The operator's touch screen has to stand forward of a flat sheet panel, and we need the housing that fills the space behind its bezel.

Datum: the point on the sheet panel's front face straight behind the screen's middle. The bezel is 250 wide and 190 high, and its back lies 45 in front of the datum. The screen's body, 232 × 172, runs from there back to the sheet panel. Four screws from behind, on a 100 mm square, pull the screen toward the panel. Uprights stand on both sides, 417 apart and centred, and come 19 forward of the panel.

People will press the screen's edge with up to 50 N. It is wiped clean, indoors, and in full view. Quantity: two a year.

The screen's own screws can hold this part if it fills the gap exactly. It is an open-backed tray 45 mm deep, clamped between bezel and sheet panel, so it needs no fixings of its own. The screen's body is 45 mm deep too and would stop the screws' pull, so the tray must be folded to between 45 and 45.5 mm: a shallower one would be loose, while a deeper one only bows the sheet panel slightly.

At two a year it is laser cut from 1.5 mm stainless steel 304 and folded up on four sides. Stainless stands wiping without paint.

The opening is 233 × 173 mm, with 0.5 mm round the screen's body. The bezel laps it by 8.5 mm all round.

Outside it measures 330 × 275 mm. Its walls stand 40 mm or more beyond the bezel, so a push on the screen's edge falls inside the foot and can't tip it. Each upright is still 43.5 mm away.

The corners aren't welded. The folded sides stop 3 mm short of each outer corner, which leaves gaps of about 2 mm; indoors that is acceptable.

CAD program (FreeCAD, mm):

```python
"""Panel box. z = 0 is its front, against the bezel's back and 45 mm in front of the datum; z points back to the sheet panel."""

import math

import FreeCAD as App
import Part
from FreeCAD import Vector

SKIN = 1.5
PANEL_BOX = (330, 275, 45)
SCREEN_CUT = (232, 172)


def slab(w, h, r, z0, z1):
    plate = Part.makeBox(w, h, z1 - z0, Vector(-w / 2, -h / 2, z0))
    corners = [e for e in plate.Edges if e.BoundBox.ZLength > (z1 - z0) / 2]
    return plate.makeFillet(r, corners)


def folded(w, h, t, r, flanges):
    """Sheet with a base of w x h outside on z = 0, and flanges {angle of their side: height outside} folded up."""
    back = {turn: (r + t) * (turn in flanges) for turn in (0, 90, 180, 270)}
    base = Part.makeBox(w - back[0] - back[180], h - back[90] - back[270], t,
                        Vector(back[180] - w / 2, back[270] - h / 2, 0))
    sides = []
    for turn, high in flanges.items():
        reach, run = (w / 2, h) if turn % 180 == 0 else (h / 2, w)
        first, last = run / 2 - back[(turn + 90) % 360], run / 2 - back[(turn - 90) % 360]
        x, z = reach - r - t, r + t
        outer, inner = (r + t) * math.sqrt(0.5), r * math.sqrt(0.5)
        p1 = Vector(x, first, 0)
        p2 = Vector(reach, first, z)
        p3 = Vector(reach, first, high)
        p4 = Vector(reach - t, first, high)
        p5 = Vector(reach - t, first, z)
        p6 = Vector(x, first, t)
        edge = Part.Wire([
            Part.Arc(p1, Vector(x + outer, first, z - outer), p2).toShape(),
            Part.makeLine(p2, p3),
            Part.makeLine(p3, p4),
            Part.makeLine(p4, p5),
            Part.Arc(p5, Vector(x + inner, first, z - inner), p6).toShape(),
            Part.makeLine(p6, p1),
        ])
        side = Part.Face(edge).extrude(Vector(0, -first - last, 0))
        side.rotate(Vector(0, 0, 0), Vector(0, 0, 1), turn)
        sides.append(side)
    return base.multiFuse(sides).removeSplitter()


w, h, deep = PANEL_BOX
box = folded(w, h, SKIN, SKIN, dict.fromkeys((0, 90, 180, 270), deep))
box = box.cut(slab(SCREEN_CUT[0] + 1, SCREEN_CUT[1] + 1, 3, 0, SKIN))

result = box
Part.show(result)
```
